- Closes the right side of the rear half of a robot's weather cover. Outdoors, washed down.
- Datum: floor under the robot's centre; x outward, y rearward, z up.
- Skirt: outside at x 207.5, from z 368 to 402. Four M4 screws at z 375.5, y -45, 168, 292 and 508.
- Above z 402 it leans in 25° to the top sheet, whose underside is at z 581.5 up to y 204 and falls to z 472.5 at y 396.
- The front half begins at y -53.5. The tail's corner is at y 548.
- Access plate, 186 × 136, centred at y 12.5, 103 up the lean. M4 screws at (±54, ±62) and (±87, ±45) from its centre. Fittings behind it fill ±59 × ±54; a 17 mm grommet sits at y 95.5.
- Two 19 mm antennas rise at x 189, y 455 and 510, inside a pod covering y 431 to 539. The plate that carries them reaches out to x 201 from y 441 to 524, at z 460 to 463, and the cover is lowered over it.
- Detector on the plate: 35 N in shocks.
- 100 a year.

One sheet of 1.52 mm 5052-H32 makes skirt and lean with a single 25° bend, so there is no seam along the shoulder. It is laser-cut, which suits 100 a year and an outline with this many openings.

The access window is 144 × 110 mm. It clears the fittings behind the plate and leaves a border for the plate to lie on. The cover's joint runs through it, so this piece has an open-sided window and six of the plate's eight screw holes. They are 5.4 mm, for pressed-in M4 nuts, because the sheet is too thin to tap. The grommet's slot is 22 × 19 mm, centred at y 93.5: it ends 1 mm inside the plate's edge and still clears the grommet by 0.5 mm. A 26 × 19 mm slot centred on the grommet would run 3 mm past the plate's edge and let a little rain in.

At the rear, a 102 mm wide notch open at the top lets the antennas and their plate through, and the pod overlaps it by 3 mm at each end. The upper edges stop 0.1 mm under the top sheet, for welding.

CAD program (FreeCAD, mm):

```python
"""Rear right flank. It lies at negative x: the brief's x, outward, is -x here."""

import FreeCAD as App
import Part
from FreeCAD import Vector
from math import cos, radians, sin, tan


def pairs(*points):
    """Each point and its mirror image across x = 0."""
    return [(side * x, y) for x, y in points for side in (1, -1)]


def quads(*points):
    return [(x, side * y) for x, y in pairs(*points) for side in (1, -1)]


CLEAR = {3: 3.4, 4: 4.5, 5: 5.5, 6: 6.6, 8: 9, 10: 11}
CLINCH_HOLE = {4: 5.4, 6: 8.75}
SHEET, SHEET_R = 1.52, 1.6
COVER_X, SKIRT_Z, SHOULDER_Z, DECK_Z, ROOF_Z, LEAN = 207.5, 368, 402, 474, 583, 25
CORNER_Y, TIP_X, TIP_Y = 548, 49, 596
DECK_Y, ROOF_Y = {-1: -358, 1: 396}, {-1: -126, 1: 204}  # where the front (-1) and rear (1) slopes begin and end
COLUMN_Y, SEAM, WELD_GAP = -53.5, 0.5, 0.1
SKIRT_SCREW_Z, SEAM_SCREW = 375.5, 8.5
SKIRT_SCREWS_Y = (168, 292, 508)
POD_Y = 485
POD_L = 108
ACCESS_Y = 12.5
ACCESS_UP = 103
ACCESS_SCREWS = quads((54, 62), (87, 45))
ACCESS_WINDOW = (144, 110)
GROMMET_AT = -83
OVERCUT = 1


def folded_flank():
    """Section of the bent sheet, outer skin at COVER_X, swept along y."""
    lean = radians(LEAN)
    outer = SHEET_R + SHEET
    center = Vector(COVER_X - outer, 0, SHOULDER_Z - outer * tan(lean / 2))

    def on_bend(radius, angle):
        return center + Vector(radius * cos(angle), 0, radius * sin(angle))

    bottom_out = Vector(COVER_X, 0, SKIRT_Z)
    bottom_in = Vector(COVER_X - SHEET, 0, SKIRT_Z)
    top_out = Vector(cover_x(ROOF_Z), 0, ROOF_Z)
    top_in = top_out - Vector(SHEET * cos(lean), 0, SHEET * sin(lean))
    edges = [
        Part.LineSegment(bottom_out, on_bend(outer, 0)).toShape(),
        Part.Arc(on_bend(outer, 0), on_bend(outer, lean / 2), on_bend(outer, lean)).toShape(),
        Part.LineSegment(on_bend(outer, lean), top_out).toShape(),
        Part.LineSegment(top_out, top_in).toShape(),
        Part.LineSegment(top_in, on_bend(SHEET_R, lean)).toShape(),
        Part.Arc(on_bend(SHEET_R, lean), on_bend(SHEET_R, lean / 2), on_bend(SHEET_R, 0)).toShape(),
        Part.LineSegment(on_bend(SHEET_R, 0), bottom_in).toShape(),
        Part.LineSegment(bottom_in, bottom_out).toShape(),
    ]
    section = Part.Face(Part.Wire(edges))
    section.translate(Vector(0, -TIP_Y, 0))
    return section.extrude(Vector(0, 2 * TIP_Y, 0))


def rounded_window(x, y, length, width, radius):
    depth = SHEET + 2 * OVERCUT
    box = Part.makeBox(length, width, depth, Vector(x - length / 2, y - width / 2, -SHEET - OVERCUT))
    return box.makeFillet(radius, [e for e in box.Edges if e.BoundBox.ZLength > depth / 2])


def slot(x, y, length, width):
    r, half, z = width / 2, (length - width) / 2, -SHEET - OVERCUT
    a, b = Vector(x - half, y - r, z), Vector(x + half, y - r, z)
    c, d = Vector(x + half, y + r, z), Vector(x - half, y + r, z)
    wire = Part.Wire([
        Part.LineSegment(a, b).toShape(),
        Part.Arc(b, Vector(x + half + r, y, z), c).toShape(),
        Part.LineSegment(c, d).toShape(),
        Part.Arc(d, Vector(x - half - r, y, z), a).toShape(),
    ])
    return Part.Face(wire).extrude(Vector(0, 0, SHEET + 2 * OVERCUT))


def cover_x(z):
    return COVER_X - (z - SHOULDER_Z) * tan(radians(LEAN))


def nose_y(x):
    """How far the pointed end of the cover reaches at that distance from the middle."""
    return TIP_Y - (x - TIP_X) * (TIP_Y - CORNER_Y) / (COVER_X - TIP_X)


def flank_up(z):
    return (z - SHOULDER_Z) / cos(radians(LEAN))


def flank_plane(side):
    c, s = cos(radians(LEAN)), sin(radians(LEAN))
    turn = App.Rotation(Vector(0, side, 0), Vector(-side * s, 0, c), Vector(side * c, 0, s))
    return App.Placement(Vector(side * COVER_X, 0, SHOULDER_Z), turn)


def skirt_screws(end):
    return [(y, SKIRT_SCREW_Z) for y in (COLUMN_Y + end * SEAM_SCREW, *[end * y for y in SKIRT_SCREWS_Y])]


def access_nuts(end):
    return [(ACCESS_Y + y, ACCESS_UP + rise) for y, rise in ACCESS_SCREWS if end * (ACCESS_Y + y - COLUMN_Y) > 0]


def cover_flank(end):
    """Skirt and leaning flank of one half of the cover, on the +x side."""
    deck, roof, seam = DECK_Z - SHEET - WELD_GAP, ROOF_Z - SHEET - WELD_GAP, COLUMN_Y + end * SEAM / 2
    front = lambda x: end * (nose_y(x) - SHEET)
    outline = [(seam, -40), (seam, flank_up(roof)), (ROOF_Y[end], flank_up(roof)), (DECK_Y[end], flank_up(deck)),
               (front(cover_x(deck)), flank_up(deck)), (front(COVER_X), 0), (front(COVER_X), -40)]
    to_flank = flank_plane(1).toMatrix()

    points = [Vector(x, y, -30) for x, y in outline]
    blank = Part.Face(Part.makePolygon(points + points[:1])).extrude(Vector(0, 0, 60))
    flank = folded_flank().common(blank.transformed(to_flank))

    cutters = [
        rounded_window(ACCESS_Y, ACCESS_UP, *ACCESS_WINDOW, 8),
        slot(ACCESS_Y - end * (GROMMET_AT + 2), ACCESS_UP, 22, 19),  # room for the grommet; it ends under the access plate
    ]
    if end > 0:
        cutters.append(rounded_window(POD_Y, 60, POD_L - 6, 100, 3))  # the antennas rise through the pod
    depth = SHEET + 2 * OVERCUT
    for x, y in access_nuts(end):
        cutters.append(Part.makeCylinder(CLINCH_HOLE[4] / 2, depth, Vector(x, y, -SHEET - OVERCUT)))
    for cutter in cutters:
        flank = flank.cut(cutter.transformed(to_flank))

    for y, z in skirt_screws(end):
        start = Vector(COVER_X - SHEET - OVERCUT, y, z)
        flank = flank.cut(Part.makeCylinder(CLEAR[4] / 2, depth, start, Vector(1, 0, 0)))
    return flank.removeSplitter()


result = cover_flank(1).mirror(Vector(0, 0, 0), Vector(1, 0, 0))
Part.show(result)
```
